A fan draws cooling air through the front wall of a low vehicle drive. Your part covers the inlet from outside and keeps splashes out (the unit is IP54).

All sizes are from the inlet's centre and the wall's outer face. The wall is 1.5 mm sheet with a round opening of 52 mm and four holes of 7.6 mm on a 50 mm square. Behind it comes a filter in a 5.5 mm thick frame with the same four holes, then a 60 x 60 x 10 mm fan whose front lies 7 mm behind the outer face, with 3.4 mm holes on the same square. Fan and filter have no other support, so your part must hold them too.

The flat wall reaches 43 mm to each side, 38 down and 45 up. Keep within 6 mm of projection, as the unit turns close to other parts. 200 a year, in air up to 40 °C.

Sloping slats with posts behind them would need a costly mould, too much for 200 a year. Sintered PA12 needs no tool, and it is tough enough for knocks.

The hood is a 66 mm plate, 5 mm thick, with its corners cut by 6 mm. Six slats, 1.6 mm thick, cross an opening 52 mm wide. Each rises 8.5 mm from the outside to the inside, so water that lands on it runs out again. A slat covers 9.7 mm of height on a pitch of 8.7 mm, so neighbours overlap by 1 mm, and the lowest is rooted 0.5 mm deep in the plate's lower edge. Seen from straight ahead nothing is open, and a level splash lands on a slat. With a rise of only 6 mm, 1.5 mm would stay open between neighbours, and a lowest slat set 3 mm up would leave those 3 mm open under it; a level splash would go straight through to the filter. The five air gaps between the slats are about 2 mm wide; in a 4 mm plate this rise would narrow them to 1.2 mm.

Four 7 mm posts pass through the wall's holes and reach 6.5 mm back. They stop 0.5 mm short of the fan, so the screws clamp the filter and not the posts. Each post has a 2.3 mm pilot hole for a 2.9 mm tapping screw that comes through the fan from behind. The hole ends 1 mm under the front face, which leaves no screw or opening outside.

CAD program (CadQuery, mm):

```python
"""Vent hood. z = 0 lies on the wall's outer face, z points outward and y is up; the slats shed water outward."""

import cadquery as cq

HOOD = 66
HOOD_T = 5
HOOD_CORNER = 6
LOUVRE = 52
LOUVRE_CORNER = 11
SLATS = 6
SLAT_T = 1.2
SLAT_AT, SLAT_RISE = -0.5, 8.5  # the lowest slat is rooted in the plate's edge; rise and SLAT_T together exceed the pitch, so the slats overlap
FAN_PITCH = 50
HOOD_POST = (7, 6.5)
HOOD_PILOT_D = 2.3


def corners(x, y):
    return [(x, y), (-x, y), (-x, -y), (x, -y)]


def mirrored(half, axis):
    """A whole outline from its half; axis 0 mirrors the first coordinate, 1 the second."""
    return half + [tuple(-v if k == axis else v for k, v in enumerate(p)) for p in half[::-1]]


FAN_HOLES = corners(FAN_PITCH / 2, FAN_PITCH / 2)


def octagon(size, corner, r):
    """An octagonal plate, HOOD_T thick, with its corners rounded."""
    a, b = size / 2, size / 2 - corner
    points = mirrored([(b, -a), (a, -b), (a, b), (b, a)], 0)
    return cq.Workplane("XY").polyline(points).close().extrude(HOOD_T).edges("|Z").fillet(r)


pitch = LOUVRE / SLATS
hood = (
    octagon(HOOD, HOOD_CORNER, 4)
    .faces(">Z").edges().chamfer(0.8)
    .cut(octagon(LOUVRE, LOUVRE_CORNER, 2))
)
for y in (pitch * k - LOUVRE / 2 + SLAT_AT for k in range(SLATS)):
    slat = (
        cq.Workplane("YZ")
        .polyline([(y, HOOD_T), (y + SLAT_T, HOOD_T), (y + SLAT_RISE + SLAT_T, SLAT_T), (y + SLAT_RISE + SLAT_T, 0),
                   (y + SLAT_RISE, 0), (y, HOOD_T - SLAT_T)])
        .close()
        .extrude(LOUVRE / 2 + 1, both=True)
    )
    hood = hood.union(slat)

posts = cq.Workplane("XY").pushPoints(FAN_HOLES).circle(HOOD_POST[0] / 2).extrude(-HOOD_POST[1])
pilots = (
    cq.Workplane("XY", origin=(0, 0, -HOOD_POST[1]))
    .pushPoints(FAN_HOLES)
    .circle(HOOD_PILOT_D / 2)
    .extrude(HOOD_POST[1] + HOOD_T - 1)
)

result = hood.union(posts).cut(pilots)
```
